Design the middle support for a robot's sheet-steel load deck. It lies across the deck's underside, and in the worst case one 490 N load stands at its centre. With the datum at the middle of that underside, the deck's side skirts have their inner faces at y = ±123, with M3 clearance holes at x = ±12.5, 9 mm down. The hull's steel rim, which can carry the load, is 17.5 mm down beyond y = ±118. Between the rims lies a lid whose top is 13.5 mm down, with 2.2 mm high screw heads at (0, ±109). A 4 mm payload bolt comes through the deck at the datum and needs its nut against the deck. Cable holes of 27 mm at (37, ±101) must stay open. Rain gets in here. Yearly need: 150, one per robot.

Only 13.5 mm is free above the lid, so I use a shallow channel, open side down: 46 mm wide, 12 mm deep, folded from 2 mm steel. Its edge at x = 23 just leaves the cable holes open, its flanges clear the lid by 1.5 mm, and the lid's screw heads sit between them.

The ends fold down into tabs 17.5 mm long that stand on the hull's rim, so the load goes straight into the hull and the M3 screws only hold the channel in place. Those screws enter clinch nuts in the tabs, because nobody can reach a loose nut there.

A 10 mm hole in the middle lets the payload's nut sit against the deck. That is also the weakest section: 490 x 244 / 4 = 30 N m on about 145 mm³ is 205 MPa, under the 235 MPa yield. The deck above takes a share, and that share is the reserve for bumps. Laser cutting, folding and powder coating suit the shape.

CAD program (CadQuery, mm):

```python
"""Stiffener. A channel across the middle of the payload plate; its end tabs stand on the hull, and halve the plate's span."""

import cadquery as cq

HULL_TOP = 203
PLATE_Y = 125
PLATE_TOP = 222.5
PLATE_T = 2
BEARER_H = PLATE_TOP - PLATE_T - HULL_TOP
STIFFENER_W, STIFFENER_H = 46, 12
STIFFENER_SCREW_X, STIFFENER_SCREW_Z = 12.5, 211.5
CLINCH = {3: (6.3, 1.5, 4.2), 4: (7.9, 2, 5.4), 5: (8.7, 2, 6.4)}  # body, height, shank


def folded(width, height, length, thick):
    """Channel along y, open below, of a strip that is bent at a radius of one thickness; its top is at z = 0."""

    def block(w, top, radius):
        return (
            cq.Workplane("XY", origin=(0, 0, -height))
            .box(w, length, height + top, centered=(True, True, False))
            .edges("|Y and >Z")
            .fillet(radius)
        )

    return block(width, 0, 2 * thick).cut(block(width - 2 * thick, -thick, thick))


half, reach, bend = STIFFENER_W / 2, PLATE_Y - PLATE_T, 2 * PLATE_T
channel = folded(2 * half, STIFFENER_H, 2 * (reach - bend - 1), PLATE_T)
tabs = folded(2 * reach, BEARER_H, 2 * (half - bend - 1), PLATE_T).rotate((0, 0, 0), (0, 0, 1), 90)

stiffener = (
    channel.union(tabs)
    .copyWorkplane(cq.Workplane("XY"))
    .circle(10 / 2)
    .cutBlind(-PLATE_T)  # room for the nut under a payload hole
)
screw_holes = (
    cq.Workplane("XZ")
    .pushPoints([(end * STIFFENER_SCREW_X, STIFFENER_SCREW_Z - PLATE_TOP + PLATE_T) for end in (-1, 1)])
    .circle(CLINCH[3][2] / 2)
    .extrude(reach, both=True)
)

result = stiffener.cut(screw_holes)
```
